This case holds the worm stage of a conveyor gear motor and ties it to the machine. Measure from the output axis and its middle; the worm crosses 75 mm above.

- Machine: base 86 mm below the axis with 11.5 mm holes on 120 x 90, or side face at 57 mm with a 95 mm spigot and eight M8 on 115.
- Wheel: 130 mm; the machine-side bearing is 80 x 16, starting at 30 mm, with a 72 mm seal outside.
- Opposite cover: 134 mm spigot, joint at 41 mm, eight M8 on 149.
- Worm: 38.6 mm across; 62 mm taper bearings, outer faces at ±73 mm.
- Input flange: face at 86 mm, 62 mm spigot, four M6 on 75.
- Oil closures: a 62 x 7 mm sealing cap pressed into the worm bore's other end; an M16 x 1.5 filler plug on top, its seat 112 mm above the output axis and 41 mm toward the input.
- Load: 365 Nm; 6 kN worm thrust either way.
- Oil for life, hosing outside.
- The complete unit is lifted by hand, under 21 kg.
- 4,000 a year.

The case must hold two crossed shafts exactly 75 mm apart and still let both be fitted.

- **A380, pressure die-cast, machined and painted.** 4,000 a year pays for a die with four slides. Iron would weigh 2.6 times as much in a unit lifted by hand.
- **One large opening.** The 130 mm wheel enters through the 134 mm cover bore. The far wall is cast in one with the case, so only one side needs a cover.
- **A high tunnel.** The worm passes over the wheel raised by 8.8 mm, so its top is 19.3 + 8.8 = 28.1 mm above its working axis. The roof is at 28.3 mm or more.
- **Thrust.** At the closed end a circlip in a 65 mm groove holds the 62 mm bearing. The groove's shoulder has 299 mm², so 6 kN makes 20 N/mm².
- **Walls.** The drum round the wheel is about 4 mm thick. The foot walls are about 8.5 mm at the bolts.
- **Oil.** The upper two cover threads are blind and shorter, to stop short of it.

CAD program (CadQuery, mm):

```python
"""Housing."""

from math import cos, radians, sin, tan
import cadquery as cq

STOCK, EDGE = 0.5, 0.4  # machining stock on die castings; chamfer of turned edges
PLAY = 0.04
END_PLAY = 0.2  # of a shaft between its two ball bearings
RING_LEAD = 2
SEAL_LEAD = 1
PITCH = {3: 0.5, 4: 0.7, 5: 0.8, 6: 1, 8: 1.25, 16: 1.5, 20: 1.5}
BALL = {6004: (20, 42, 12), 6005: (25, 47, 12), 6010: (50, 80, 16), 6201: (12, 32, 10), 6202: (15, 35, 11), 6203: (17, 40, 12)}  # ISO 15
UP, DOWN = (0, 0, 1), (0, 0, -1)
XY = cq.Plane.XY()


def polar(radius, angle):
    return radius * cos(radians(angle)), radius * sin(radians(angle))


def circle_of(d, count, start, z):
    return [(*polar(d / 2, start + 360 * k / count), z) for k in range(count)]


AXIS_HIGH, CENTRES, BOX_HIGH, HALF_LONG, HALF_WIDE = 86, 75, 205, 86, 56
BOX_TOP, BOX_MID = BOX_HIGH - AXIS_HIGH, BOX_HIGH / 2 - AXIS_HIGH
FOOT_IN, FOOT_Z, FOOT_HOLE, FOOT_WALL, PAD_LONG, PAD_FROM, FOOT_BEVEL = 26, 45, 11.5, 8.5, 46, 37, 4
WEB_IN, WEB_OUT, DRUM_R = 26, 30, 70
TUNNEL_R = 27
TUNNEL_UP = 2
JOINT, COVER_TOP, COVER_R, COVER_BORE, COVER_CIRCLE, COVER_END = 41, 47, 76, 134, 149, 33
SIDE_FACE = 57
SIDE_CIRCLE = 115
SIDE_SPIGOT = 95
HUB_END = 60
HUB_SHOULDER = 30
HUB_SEAT = 46
HUB_SEAL = 72
CUP_D, CUP_BACK, CUP_W, CONE_BACK = 62, 73, 14, 55.75  # taper roller bearings 30206
PLUG_X, PLUG_Y, NECK_CIRCLE = 41, 112, 75
FOOT_FACES = {"top": (cq.Plane((0, BOX_TOP, 0), (1, 0, 0), (0, 1, 0)), 2 * HALF_LONG, (-1, 1)),
              "base": (cq.Plane((0, -AXIS_HIGH, 0), (1, 0, 0), (0, -1, 0)), 2 * HALF_LONG, (-1, 1)),
              "cap": (cq.Plane((-HALF_LONG, BOX_MID, 0), (0, 1, 0), (-1, 0, 0)), BOX_HIGH, (-1, 1)),
              "input": (cq.Plane((HALF_LONG, BOX_MID, 0), (0, 1, 0), (1, 0, 0)), BOX_HIGH, (-1,))}
# holes: places, way, d, depth and, if threaded, the tapped length
FOOT_HOLES = {name: ([face.toWorldCoords((end * (long / 2 - FOOT_IN), z)).toTuple() for end in ends for z in (-FOOT_Z, FOOT_Z)], (-face.zDir).toTuple(), FOOT_HOLE, 9)
              for name, (face, long, ends) in FOOT_FACES.items()}
COVER_SCREWS = circle_of(COVER_CIRCLE, 8, 67.5, JOINT)
COVER_TAPS = [(COVER_SCREWS[:2], DOWN, 8, 14, 12), (COVER_SCREWS[2:], DOWN, 8, 21, 18)]  # the upper two stop short of the oil
SIDE_TAPS = {side: (circle_of(SIDE_CIRCLE, 8, 0, side * SIDE_FACE), (0, 0, -side), 8, 17, 14) for side in (1, -1)}
NECK_TAPS = ([(HALF_LONG, CENTRES + y, z) for y, z, _ in circle_of(NECK_CIRCLE, 4, 0, 0)], (-1, 0, 0), 6, 19, 14)
FILLER_SEAT, FILLER = ([(PLUG_X, PLUG_Y + 1, 0)], (0, -1, 0), 25, 1), ([(PLUG_X, PLUG_Y, 0)], (0, -1, 0), 16, 19, 16)


def shifted(at, on=XY):
    """A plane moved to a point of its own frame."""
    return cq.Plane(on.toWorldCoords(at), on.xDir, on.zDir)


def under(z):
    return cq.Plane((0, 0, z), (1, 0, 0), DOWN)


def outline(points):
    """A sketch through the points; a third number rounds that corner."""
    flat = cq.Sketch().polygon([p[:2] for p in (*points, points[0])])
    for x, y, radius in (p for p in points if len(p) == 3):
        flat = flat.reset().vertices(cq.NearestToPointSelector((x, y, 0))).fillet(radius)
    return flat.reset()


def revolved(points, on=XY):
    """The solid of a section (r, z), turned about the plane's normal."""
    section = cq.Workplane(cq.Plane(on.origin, on.xDir, -on.yDir)).placeSketch(outline(points))
    return section.revolve(360, (0, 0), (0, 1)).val()


def steps(z, *rows, bore=False):
    """The profile (r, z) of diameters in a row, each (d, where it ends), with chamfers on the edges that stand out; a cone also has the d at its end."""
    along, out, points = EDGE if rows[-1][1] > z else -EDGE, -1 if bore else 1, []
    before = rows[0][0] - 2 * out
    for (d, end, *cone), after in zip(rows, [*(row[0] for row in rows[1:]), rows[-1][0] - 2]):
        last = cone[0] if cone else d
        points += [(d / 2 - out * EDGE, z), (d / 2, z + along)] if out * (d - before) > 4 * EDGE and not cone else [(d / 2, z)]
        points += [(d / 2, end - along), (d / 2 - EDGE, end)] if d - after > 4 * EDGE and not (bore or cone) else [(last / 2, end)]
        z, before = end, last
    return list(dict.fromkeys(points))


def lead_in(d, mouth, deep):
    """The row of a bore's 20 degree lead-in."""
    return d + 2 * abs(deep) * tan(radians(20)), mouth + deep, d


def seal_mouth(d, mouth, way):
    return steps(mouth, lead_in(d, mouth, way * SEAL_LEAD), bore=True)


def spigot(inner, d, end, face, rim):
    """The profile over a spigot's end, along it and out across the face that it stands on."""
    r = (d - PLAY) / 2
    return [(inner, end), (r - EDGE, end), (r, end + (EDGE if face > end else -EDGE)), (r, face), (rim, face)]


def within(profile, on=XY):
    """All between a profile and its axis: a shaft, or the room of a bore."""
    return revolved([(0, profile[0][1]), *profile, (0, profile[-1][1])], on)


def beyond(profile):
    """The stock outside a spigot's profile."""
    (r0, z0), (r1, z1) = profile[0], profile[-1]
    z = z0 + (2 if z0 > z1 else -2)
    return revolved([(r0, z), *profile, (r1, z)])


def ring(inner, outer, z, high, on=XY):
    return revolved([(inner / 2, z), (outer / 2, z), (outer / 2, z + high), (inner / 2, z + high)], on)


def drilled(*groups):
    """The room of holes: threads at their major diameter, the core drill beyond."""
    return [cq.Solid.makeCylinder(d / 2, depth + STOCK, cq.Vector(place) - cq.Vector(way) * STOCK, cq.Vector(way))
            for places, way, size, deep, *thread in groups for place in places
            for d, depth in ([(size, thread[0]), (size - PITCH[size], deep)] if thread else [(size, deep)])]


def drafted(on, sketch, high, taper, corner=0):
    """A flat shape raised from a plane, with draft."""
    block = cq.Workplane("XY").placeSketch(sketch).extrude(high, taper=taper)
    if corner:
        block = block.edges("not(<Z or >Z)").fillet(corner)
    return block.val().moved(on.location)


def rib(on, at, long, wide, high, taper=1.5, corner=0):
    return drafted(on, cq.Sketch().push([at]).rect(long, wide).reset(), high, taper, corner)


WORM_AXIS = {side: cq.Plane((0, CENTRES, 0), (0, 1, 0), (side, 0, 0)) for side in (1, -1)}
SIDE_TURNED = spigot(35, SIDE_SPIGOT, HUB_END, SIDE_FACE, DRUM_R + 1)
SIDE_SEAT, SIDE_FLOOR = BALL[6010][1] - 0.03, HUB_SEAT + END_PLAY / 2  # N7
SIDE_BORED = steps(HUB_SHOULDER - STOCK, (SIDE_SEAT, SIDE_FLOOR), (HUB_SEAL, HUB_END + STOCK), bore=True)
SIDE_MOUTH = seal_mouth(HUB_SEAL, HUB_END, -1)
WHEEL_ROOM = [(66.7, JOINT + STOCK), (65.7, -44)]
CUP_GROOVE = (CUP_D - 2, 65, CUP_BACK + 1 - 0.15, 2.15)  # DIN 472 62 x 2
CUP_FLOOR = CUP_BACK - CUP_W - 1


def side_wall():
    """As cast: the scalloped mounting face, spigot and bearing boss that the cover and the housing's back share."""
    pockets = (
        cq.Sketch()
        .circle(66.3)
        .circle(50.5, mode="s")
        .parray(76, 22.5, 360, 8).circle(18, mode="s").reset()
        .parray(54.2, 22.5, 360, 8).circle(4.2, mode="s").reset()  # ejector pads
        .parray(SIDE_CIRCLE / 2, 0, 360, 8).rect(24, 14, mode="s").reset()
        .vertices().fillet(0.8).reset()
    )
    deep, lean = 9, 9 * tan(radians(3))
    channels = revolved([(39.7, 0), (43.5, 0), (43.5 - lean, deep), (39.7 + lean, deep)], under(HUB_END + STOCK))
    channels = channels.cut(*[rib(cq.Plane((0, 0, HUB_END + STOCK - deep), polar(1, 90 * k), UP), (42, 0), 10, 3 + 2 * lean, deep, 3) for k in range(4)])
    star = (
        cq.Sketch()
        .circle(DRUM_R - 1.2)
        .parray(76, 22.5, 360, 8).circle(15, mode="s").reset()
        .clean()
        .vertices().fillet(2).reset()
    )
    wall = drafted(shifted((0, 0, COVER_TOP)), star, SIDE_FACE + STOCK - COVER_TOP, 2)
    wall = wall.cut(cq.Solid.makeCylinder(45, 2 * HUB_END, cq.Vector(0, 0, -HUB_END)))
    wall = wall.fuse(revolved([(39.7, HUB_SHOULDER - STOCK), (39.3, HUB_SEAT - STOCK), (35.7, HUB_SEAT - STOCK), (35.3, HUB_END + STOCK), (47.9, HUB_END + STOCK),
                               (48.3, COVER_TOP), (DRUM_R - 0.8, COVER_TOP), (DRUM_R - 0.7, 44), (44.8, 44), (44.4, HUB_SHOULDER - STOCK)])).clean()
    wall = wall.cut(revolved([(44.8, 44), (45.1, 48.7, 1), (48.4, 48.7, 1), (48.7, 44)]))
    wall = wall.cut(drafted(under(SIDE_FACE + STOCK), pockets, 10, 2.5))
    wall = wall.cut(channels)
    bosses = [rib(cq.Plane((0, 0, 44), polar(1, 45 * k), DOWN), (58.7, 0), 16, 13, 9.5, 3, 3.5) for k in range(8)]  # bosses behind the M8 holes
    return wall.fuse(*bosses).clean()


def cover_outline():
    return (
        cq.Sketch()
        .circle(COVER_R)
        .parray(COVER_CIRCLE / 2, 22.5, 360, 8).circle(7.6).reset()
        .clean()
        .vertices().fillet(3).reset()
    )


def worm_room(axis):
    """Cored from each end, wider toward the wheel"""
    room = within([(29.6, 0), (30.7, HALF_LONG + STOCK)])
    roof = revolved([(TUNNEL_R - 0.7, 0), (TUNNEL_R, 53), (33, 53), (33, 0)], shifted((TUNNEL_UP, 0, 0)))
    upper = cq.Workplane(cq.Plane((-15, 0, 0), (0, 1, 0), (1, 0, -0.025))).rect(80, 200).extrude(60).val()
    room = room.cut(roof.intersect(upper)).moved(axis.location)
    bosses = [rib(cq.Plane((0, COVER_SCREWS[0][1], 28), UP, axis.zDir), (0, 0), 8, 11, 34.5, 1)]  # for a cover screw
    if axis.zDir.x < 0:  # strippers: they push the far cone off when the worm is pressed out
        bosses += [rib(cq.Plane((0, CENTRES + 2, z), UP, axis.zDir), (0, 0), 14, 8, CONE_BACK - 1.3, 0.7) for z in (-26.9, 26.9)]
    return room.cut(*bosses)


def seat_pockets():
    """Cored from outside, behind the cover's seat"""
    sides = [cq.Plane((*polar(HALF_LONG, angle), WEB_OUT), UP, (*polar(-1, angle), 0)) for angle in (0, 180, 270)]
    return [rib(side, (0, 0), *size, 2, 2) for side in sides for size in ((13, 65, 9), (12, 42, 22))]


def rim_reliefs():
    """Between the feet, the side's rim is set back."""
    return [rib(cq.Plane((0, BOX_MID, HALF_WIDE), way, DOWN), (0, 0), long - 2 * PAD_LONG + 1, BOX_HIGH + 80, 0.8, 5) for way, long in (((1, 0, 0), 2 * HALF_LONG), ((0, 1, 0), BOX_HIGH))]


def cover_seat():
    """The raised seat that the cover is screwed to."""
    high, taper = JOINT + STOCK - WEB_OUT, 1.5
    rim = drafted(shifted((0, 0, WEB_OUT)), cover_outline(), high, taper)
    bumps = [within([(4, 0), (4 - high * tan(radians(taper)), high)], shifted((*polar(COVER_R + 2.4, angle), WEB_OUT))) for angle in (45, 135)]
    arms = [rib(cq.Plane((0, 0, WEB_OUT), polar(1, angle), UP), (COVER_R - 4, 0), 14, 72, high, taper) for angle in (180, 270, 0)]  # it runs into the foot walls
    return rim.fuse(*bumps, *arms).clean()


def housing_casting():
    half = (
        cq.Workplane("XY", origin=(0, BOX_MID, WEB_IN - 1))
        .rect(2 * (HALF_LONG + STOCK), BOX_HIGH + 2 * STOCK)
        .extrude(HALF_WIDE - WEB_IN + 1)
        .edges("|Z").chamfer(FOOT_BEVEL)
        .val()
    )
    half = half.cut(within([(160, 0), (160, WEB_IN + 1.6), (60, WEB_IN - 0.5)]))  # the web thins outward, to let the slides go
    half = half.cut(rib(cq.Plane((0, BOX_MID, HALF_WIDE), (1, 0, 0), DOWN), (0, 0), 2 * (HALF_LONG - FOOT_WALL), BOX_HIGH - 2 * FOOT_WALL, HALF_WIDE - WEB_OUT, 1, 2))
    for face, long, _ in FOOT_FACES.values():
        inward = cq.Plane(face.toWorldCoords((0, 0, STOCK)), face.xDir, -face.zDir)
        between = long - 2 * PAD_LONG
        for relief in (between, 130, 1.5), (between - 2, 2 * FOOT_Z, 4.2), (long + 20, 2 * PAD_FROM, 4.6):
            half = half.cut(rib(inward, (0, 0), *relief, 5))
        pockets = []  # each side of a foot hole
        for x, z in [(end * (long / 2 - FOOT_IN), z) for end in (-1, 1) for z in (-FOOT_Z - 1.5, FOOT_Z + 1.5)]:
            pad = within([(8.5, 0), (8.5 + 5 * tan(radians(4)), 5)], shifted((x, z, 0), inward))
            pockets.append(rib(inward, (x, z), 34, 11.5, 5, 4).cut(pad))
        half = half.cut(*pockets)
    half = half.cut(*rim_reliefs())
    half = half.fuse(*[rib(shifted((0, 0, WEB_OUT)), (0, CENTRES + y), 78, 3, 6, 4, 1) for y in (6, 16, 26)]).clean()

    housing = half.fuse(half.mirror("XY")).fuse(cover_seat()).clean()
    housing = housing.cut(*seat_pockets())
    housing = housing.fuse(within([(DRUM_R - 0.7, -44), (DRUM_R, -WEB_OUT + 1), (DRUM_R, JOINT)])).clean()
    housing = housing.cut(*[rib(cq.Plane((0, 0, JOINT + STOCK), polar(1, a), DOWN), (71.4, 0), 3.4, 20, 10, 2.5, 1) for a in (45, 90, 135, 225, 315)])  # cored under the cover
    housing = housing.fuse(*[revolved([(DRUM_R - 1, z - 2), (80, z - 1.2), (80, z + 1.2), (DRUM_R - 1, z + 2)]) for z in (-12, 0, 12)]).clean()  # cooling ribs round the drum
    top = cq.Plane((0, CENTRES, 0), (1, 0, 0), (0, 1, 0))
    housing = housing.fuse(rib(shifted((0, 0, -30), top), (0, 0), 101, 2 * WEB_IN + 6, 40), rib(top, (0, 0), 160, 2 * WEB_IN + 6, 22)).clean()
    housing = housing.fuse(within([(29.7, -50), (29.7, 50)], shifted((TUNNEL_UP, 0, 0), WORM_AXIS[1]))).clean()
    for side, axis in WORM_AXIS.items():
        housing = housing.fuse(within([(28, 47.8), (36.3, 49, 1.2), (35.7, HALF_LONG + STOCK)], axis)).clean()
        housing = housing.fuse(*[rib(shifted((0, 0, y), top), (side * x, 0), 4.4, 2 * WEB_IN + 6, 41 - y, 1) for x, y in ((65, 10), (80.5, 0))]).clean()
    boss = outline([(28, -6), (43, -5.5, 5), (43, 5.5, 5), (28, 6)])  # bosses for the input flange's screws
    neck = shifted((0, 0, 60), WORM_AXIS[1])
    housing = housing.fuse(*[drafted(neck.rotated((0, 0, 90 * k)), boss, HALF_LONG + STOCK - 60, 1) for k in range(4)]).clean()
    top_ribs = [(-65, -10, 20), (10, 65, 20), (-65, -10, 10), (10, 21, 10), (-65, 21, 0), (-65, 21, -10), (-65, -10, -20), (10, 65, -20)]
    housing = housing.fuse(*[rib(shifted((0, 0, 21), top), ((x0 + x1) / 2, y), x1 - x0, 3.6, 18, 2, 1) for x0, x1, y in top_ribs]).clean()
    housing = housing.fuse(within([(13, 21), (12, PLUG_Y - CENTRES + STOCK)], shifted((PLUG_X, 0, 0), top))).clean()
    housing = housing.cut(within(WHEEL_ROOM), *map(worm_room, WORM_AXIS.values())).clean()
    return housing.fuse(side_wall().mirror("XY")).clean()


housing = housing_casting()
housing = housing.intersect(cq.Workplane("XY", origin=(0, BOX_MID, 0)).box(2 * HALF_LONG, BOX_HIGH, 3 * HUB_END).val())  # the feet are faced
for cut in (beyond(SIDE_TURNED), within(SIDE_BORED), within(SIDE_MOUTH)):
    housing = housing.cut(cut.mirror("XY"))
seat = (  # the cover's seat
    cq.Workplane("XY", origin=(0, 0, JOINT))
    .circle(86 - 0.4)
    .extrude(2)
    .intersect(cq.Workplane("XY", origin=(0, BOX_MID, JOINT)).box(2 * (HALF_LONG - FOOT_WALL - 0.4), BOX_HIGH - 2 * (FOOT_WALL + 0.4), 10))
)
housing = housing.cut(seat.val())
housing = housing.cut(within(steps(JOINT, lead_in(COVER_BORE, JOINT, -RING_LEAD), (COVER_BORE, COVER_END - 1), bore=True)))
housing = housing.cut(*[within(steps(HALF_LONG, lead_in(CUP_D, HALF_LONG, -RING_LEAD), (CUP_D, CUP_FLOOR), bore=True), axis) for axis in WORM_AXIS.values()])
housing = housing.cut(ring(*CUP_GROOVE, WORM_AXIS[-1]))
housing = housing.cut(*drilled(*FOOT_HOLES.values(), *COVER_TAPS, SIDE_TAPS[-1], NECK_TAPS, FILLER_SEAT, FILLER)).clean()

result = cq.Workplane(obj=housing)
```
